The lower half of a hand-held popcorn pot heats oil and kernels over embers, and carries the lid, its fastenings and the handle. Heights are from the underside of the floor, radii from the centre line.

- Hold at least 1.25 litres below the lid, and let loose kernels return to the heat.
- Lid: its round edge, 177 mm over all and 3 mm thick, rests at height 75 and must stay centred within 1 mm.
- Two fittings, one on the handle's side and one opposite, at height 53.5, have feet 48 × 9 mm with a flat 24 mm middle and wings of 84 mm radius. Their necks pass the rim at radius 90.8 (height 76.5) and 92.4 (height 80).
- Two handle pads, 30 × 9.8 mm, sit 32° either side of the handle at radius 75.3, height 22.7, facing 32° downward.
- Floor at 300 °C; food contact; hand washing.
- Load: 0.5 kg of contents; 200 N pull along the handle.
- 20,000 a year.

Thin sheet heats oil quickly, and 20,000 a year pays for draw tools, so the bowl is drawn from 0.7 mm DC01 and given a baked, food-safe ceramic coat. It takes two draws.

A 46 mm corner radius runs kernels down to a 76 mm flat floor. The bowl holds 1.4 litres below the lid.

At height 75 the wall steps out into a ledge for the lid. The rim above it is 178 mm inside, which leaves 0.5 mm of play all round. The rim's cut edge is hemmed outward and down, so no raw edge meets the hand. At 182 mm over the hem it still passes inside the fittings' necks, by about 0.3 mm at the closest.

Flats are pressed in for the welds: two about 23 mm wide and 14 mm high for the feet, and two 3.5 mm deep for the handle pads, which would otherwise rock on the round corner. An oval plate of 1.5 mm DC01, 46 mm wide and 32 mm high, is welded all round between each pad and the wall. Its outer face lies 2 mm deep, which is where the pads sit.

Without the plates, a 200 N pull would load the wall with up to about 6 N per mm of weld and dent it, by estimate. With them the peak is about 2 N per mm. The plate's weld is about 2 mm from the edge of the flat, so the sheet there is bent by some 2 × 2 = 4 N·mm per mm of its length. At a yield of 140 MPa it bears 140 × 0.7² / 6 = 11 N·mm per mm, and about 7 at 300 °C.

CAD program (OpenSCAD, mm):

```openscad
// Bowl.

$fn = 180;
eps = 0.01;

SHEET = 0.7;
WALL_R = 84;
BOWL_H = 80;
BOWL_CORNER = 46;  // it leaves a flat floor
RIM_D = 178;  // inside
STEP_Z = 75;  // the ledge that the lid sits on
STEP_BEND = 1.4;  // inside
// the cut edge is turned down and closed against the rim
HEM_BEND = 0.35;
HEM_ANGLE = 195;
HEM_L = 2.3;
WALL_H = STEP_Z - SHEET - STEP_BEND;
FOOT_MID = 24;
WING_FLAT = 2.5;
// the flats in the bowl
RECESS_W = 14;
RECESS_RAMP = 2.5;
FOOT_Z = 53.5;  // middle of the bowl's two feet
// where a rod lies on the bowl's round corner
PAD_AZIMUTH = 32;
PAD_DIP = 32;
SEAT_DEPTH = 3.5;  // a flat pressed into the wall there, for the pad's plate to lie on
// an oval plate, welded all round, spreads each pad's load on the thin wall
PLATE_W = 46;
PLATE_H = 32;
PLATE_T = 1.5;

BEND_STEPS = 12;  // facets in a quarter bend of the sheet
HEM_STEPS = 24;

// How far inside a wall of this radius the middle of a foot lies.
function flat_depth(radius) =
    let (land = (FOOT_MID / 2 + WING_FLAT) / radius * 180 / PI)
    radius * (1 - cos(land)) - WING_FLAT * sin(land);

BOWL_SEAT = WALL_R - flat_depth(WALL_R);

// Points on an arc, both ends included.
function arc(center, radius, from, to, steps = BEND_STEPS) = [
    for (i = [0 : steps])
        let (angle = from + (to - from) * i / steps)
        center + radius * [cos(angle), sin(angle)]
];

// The flat on the bowl that a rod's plate lies on, x level and z out of the wall; side -1 is the front.
module rod_seat(side) {
    rotate([0, 0, side * PAD_AZIMUTH])
        translate([WALL_R - BOWL_CORNER, 0, BOWL_CORNER])
            rotate([0, 90 + PAD_DIP, 0])
                translate([0, 0, BOWL_CORNER - SEAT_DEPTH])
                    rotate([0, 0, 90])
                        children();
}

// The solid form of the bowl up to its step, inset from the outside.
module cup(inset, top = WALL_H) {
    floor_x = BOWL_SEAT - inset;
    rise = RECESS_RAMP / 2;
    half = RECESS_W / 2;

    difference() {
        rotate_extrude()
            polygon(concat(
                [[0, inset]],
                arc([WALL_R - BOWL_CORNER, BOWL_CORNER], BOWL_CORNER - inset, -90, 0, ceil($fn / 4)),
                [[WALL_R - inset, top], [0, top]]
            ));

        for (side = [-1, 1])
            rod_seat(side)
                translate([-60, -60, -inset])
                    cube([120, 120, 20]);

        for (side = [-1, 1])
            translate([0, 0, FOOT_Z])
                rotate([90, 0, 0])
                    linear_extrude(height = 2 * FOOT_MID, center = true)
                        polygon([
                            [side * floor_x, half],
                            [side * floor_x, -half],
                            [side * (floor_x + rise), -half - RECESS_RAMP],
                            [side * (floor_x + rise), half + RECESS_RAMP]
                        ]);
    }
}

// The oval plate between the wall and a rod's pad.
module pad_plate(side) {
    rod_seat(side)
        translate([0, 0, -eps])
            linear_extrude(height = PLATE_T + eps)
                scale([1, PLATE_H / PLATE_W])
                    circle(d = PLATE_W);
}

// A point on the hem's bend after this turn, or further along the straight that follows.
function hem_point(radius, turn, run = 0) =
    let (angle = 180 - turn)
    [
        RIM_D / 2 + SHEET + HEM_BEND + radius * cos(angle) + run * sin(angle),
        BOWL_H - HEM_BEND - SHEET + radius * sin(angle) - run * cos(angle)
    ];

// The ledge, the rim and its hem, from the top of the wall.
module rim() {
    root = [WALL_R + STEP_BEND, WALL_H];
    ledge = [RIM_D / 2 - STEP_BEND, STEP_Z + STEP_BEND];
    outer = STEP_BEND + SHEET;
    inner = STEP_BEND;
    hem_outer = HEM_BEND + SHEET;
    hem_inner = HEM_BEND;

    rotate_extrude()
        polygon(concat(
            [[WALL_R - SHEET, WALL_H - eps]],
            arc(root, outer, 180, 90),
            arc(ledge, inner, -90, 0),
            [for (i = [0 : HEM_STEPS]) hem_point(hem_outer, HEM_ANGLE * i / HEM_STEPS)],
            [
                hem_point(hem_outer, HEM_ANGLE, HEM_L),
                hem_point(hem_inner, HEM_ANGLE, HEM_L)
            ],
            [for (i = [HEM_STEPS : -1 : 0]) hem_point(hem_inner, HEM_ANGLE * i / HEM_STEPS)],
            arc(ledge, outer, 0, -90),
            arc(root, inner, 90, 180),
            [[WALL_R, WALL_H - eps]]
        ));
}

union() {
    difference() {
        cup(0);
        cup(SHEET, WALL_H + eps);
    }
    rim();
    pad_plate(-1);
    pad_plate(1);
}
```
